- This part sits on a leg servo's output and lets the leg slip round when somebody knocks it.
- Datum: its slip face, axis vertical.
- Below: a splined shaft, 4.8 mm, 21 teeth, standing 3 mm out of an 11.6 mm collar, with a pilot for a 2 × 8 tapping screw from above.
- Above: a fixed disc, 25 mm across, behind a PTFE washer of 8.4 × 24 × 0.25 mm. It has four 6 × 2 mm magnets at 8.4 mm radius, every 90°, which must face four in this part.
- The disc has a 6.6 mm bore through a 1.5 mm land, with a 0.3 mm chamfer at the bore's lower edge. An 8 × 1.5 mm washer under the screw's head turns above the land and needs 0.25 mm of play.
- Load: 0.11 N m at slip, 23 N of pull, and 2.5 N upward on the leg, 54 mm from the axis.
- Needed: 12,000 a year.

The rotor has to drive through a fine spline and turn in a plastic bore without grease. Nylon suits both, and a two-plate mould forms the part with its spline on a core pin.

The flange is 25 mm across, to match the disc, and 3.1 mm thick: 2.1 mm for the magnets' pockets and a 1 mm floor with vents. The pockets are 0.08 mm tight, and the magnets sit 0.1 mm below the face.

The 6.3 mm hub has 0.15 mm of clearance all round in the bore. It rises 2 mm above the slip face: 0.25 for the PTFE washer, 1.5 for the land and 0.25 of play. The radius at its root is 0.8 mm and still fits inside the PTFE washer's bore.

The spline socket is 2.6 mm deep, so the rotor stays 0.4 mm off the servo's collar. Above it, 2.5 mm of solid hub takes the screw's clamping, and the screw reaches 4 mm into the shaft.

CAD program (CadQuery, mm):

```python
"""Clutch rotor, slip face up at z = 3.1; z = 0 is its underside, toward the servo."""

import math
import cadquery as cq

LEAD_IN = 0.3
M2_HOLE = 2.2
SPLINE_D = 4.8
SPLINE_ROOT = 4.4
SPLINE_TEETH = 21
SPLINE_FIT, SOCKET_DEPTH = 0.02, 2.6
DISC_D = 25
DISC_LAND = 1.5
ROTOR_FACE, ROTOR_HUB, ROTOR_TURN = 3.1, 6.3, 45
END_PLAY = 0.25
RIM_LEAN = 0.06
HUB_ROOT_R = 0.8
SLIP_WASHER = (8.4, 24, 0.25)
DISC_FACE = ROTOR_FACE + SLIP_WASHER[2]
ROTOR_TOP = DISC_FACE + DISC_LAND + END_PLAY
MAGNET_D, MAGNET_T, MAGNET_R, MAGNETS = 6, 2, 8.4, 4
MAGNET_GRIP, MAGNET_SINK, VENT = 0.08, 0.1, 1  # each is pressed to its pocket's floor, and the slip washer shuts it in
POCKET_D, POCKET_DEPTH = MAGNET_D - MAGNET_GRIP, MAGNET_T + MAGNET_SINK


def turned(x, y, angle):
    a = math.radians(angle)
    return x * math.cos(a) - y * math.sin(a), x * math.sin(a) + y * math.cos(a)


def spline_outline(play=0.0):
    radii = (SPLINE_D / 2 + play, SPLINE_ROOT / 2 + play)
    return [turned(radii[n % 2], 0, n * 180 / SPLINE_TEETH) for n in range(2 * SPLINE_TEETH)]


r, hub = DISC_D / 2, ROTOR_HUB / 2
rotor = (
    cq.Workplane("XZ")
    .moveTo(M2_HOLE / 2, 0)
    .lineTo(r - RIM_LEAN, 0)
    .lineTo(r, ROTOR_FACE)
    .lineTo(hub + HUB_ROOT_R, ROTOR_FACE)
    .tangentArcPoint((hub, ROTOR_FACE + HUB_ROOT_R), relative=False)
    .lineTo(hub, ROTOR_TOP - LEAD_IN)
    .lineTo(hub - LEAD_IN, ROTOR_TOP)
    .lineTo(M2_HOLE / 2, ROTOR_TOP)
    .close()
    .revolve(360, (0, 0, 0), (0, 1, 0))
)

# socket for the 21-tooth micro servo spline
socket = cq.Workplane("XY").polyline(spline_outline(SPLINE_FIT)).close().extrude(SOCKET_DEPTH)
lead_in = cq.Solid.makeCone(SPLINE_D / 2 + LEAD_IN, SPLINE_D / 2 - LEAD_IN, 2 * LEAD_IN)
rotor = rotor.cut(socket).cut(cq.Workplane(obj=lead_in))

rotor = (
    rotor.copyWorkplane(cq.Workplane("XY", origin=(0, 0, ROTOR_FACE)))
    .polarArray(MAGNET_R, ROTOR_TURN, 360, MAGNETS)
    .cboreHole(VENT, POCKET_D, POCKET_DEPTH)
    .edges("%CIRCLE")
    .filter(lambda e: abs(e.Center().z - ROTOR_FACE) < 0.001 and abs(e.radius() - POCKET_D / 2) < 0.001)
    .chamfer(LEAD_IN)
)

result = rotor
```
